- Closes the hot end of a drum-shaped insulating plug that lies in a horizontal furnace tube.
- Datum: centre of the outer hot face, with the axis running towards the cold end.
- Meets a quartz glass cup at 45 mm. That cup's rim is 200 mm outside and 194 mm inside; its far end is at 90 mm and has a 20 mm outer shoulder radius.
- Slides hot face first into bores of 206 to 210 mm without scraping. The closed drum must not be able to topple in them.
- Holds soft fibre layers: first one of 180 mm diameter, then two that grip a 194 mm bore, then another of 180 mm.
- Bears 1 bar from outside, briefly, if the tube is backfilled suddenly.
- Sees 1100 °C, vacuum and oxygen, and must shed nothing.
- Stands on its hot face in storage.
- 200 a year.

The heat, the oxygen and the quartz neighbour all point to quartz glass, which also lets the two cups join as one glass. A tube end is gathered, closed and paddled flat on a glass lathe. That gives a round cup with a 3 mm wall, whose rim matches the other.

The flat end is sized by the sudden bar: 0.75 x 0.1 x (89/4)² = 37 MPa at 4 mm, under the 48 MPa design strength. At 3 mm it would be 66 MPa.

The outer heel radius is 4 mm, enough to lead the drum in. With the other cup's shoulder it leaves a diagonal of 212 mm, more than the largest bore. A 12 mm heel would bring that just under 210 mm, and the drum could topple.

Inside, the corner has an 8 mm radius. This thickens the corner to over 6 mm, and leaves room for the 180 mm layer. The rim's outer edge is eased by 0.4 mm, which leaves a flat land of 2.6 mm for the weld.

CAD program (FreeCAD, mm):

```python
"""Base. The hot end, standing on its flat face."""

import FreeCAD as App
import Part
from FreeCAD import Vector

BODY_D = 200  # slides in the 206 to 210 bore of an 8.5 inch process tube
BODY_H = 90
WALL = 3
FLOOR_T = 4  # the flat hot end, which bears a sudden backfill of 1 bar
HEEL_R = 4
HEEL_IN_R = 8
BORE_R = BODY_D / 2 - WALL
SEAM_Z = BODY_H / 2
RIM_R = 0.4


def circles(shape, radius, z):
    """The round edges of the given radius at height z."""
    return [
        e
        for e in shape.Edges
        if isinstance(e.Curve, Part.Circle)
        and abs(e.Curve.Radius - radius) < 1e-4
        and abs(e.Curve.Center.z - z) < 1e-4
    ]


base = Part.makeCylinder(BODY_D / 2, SEAM_Z)
base = base.cut(Part.makeCylinder(BORE_R, SEAM_Z, Vector(0, 0, FLOOR_T)))
base = base.makeFillet(HEEL_IN_R, circles(base, BORE_R, FLOOR_T))
base = base.makeFillet(HEEL_R, circles(base, BODY_D / 2, 0))
base = base.makeFillet(RIM_R, circles(base, BODY_D / 2, SEAM_Z))

result = base
Part.show(result)
```
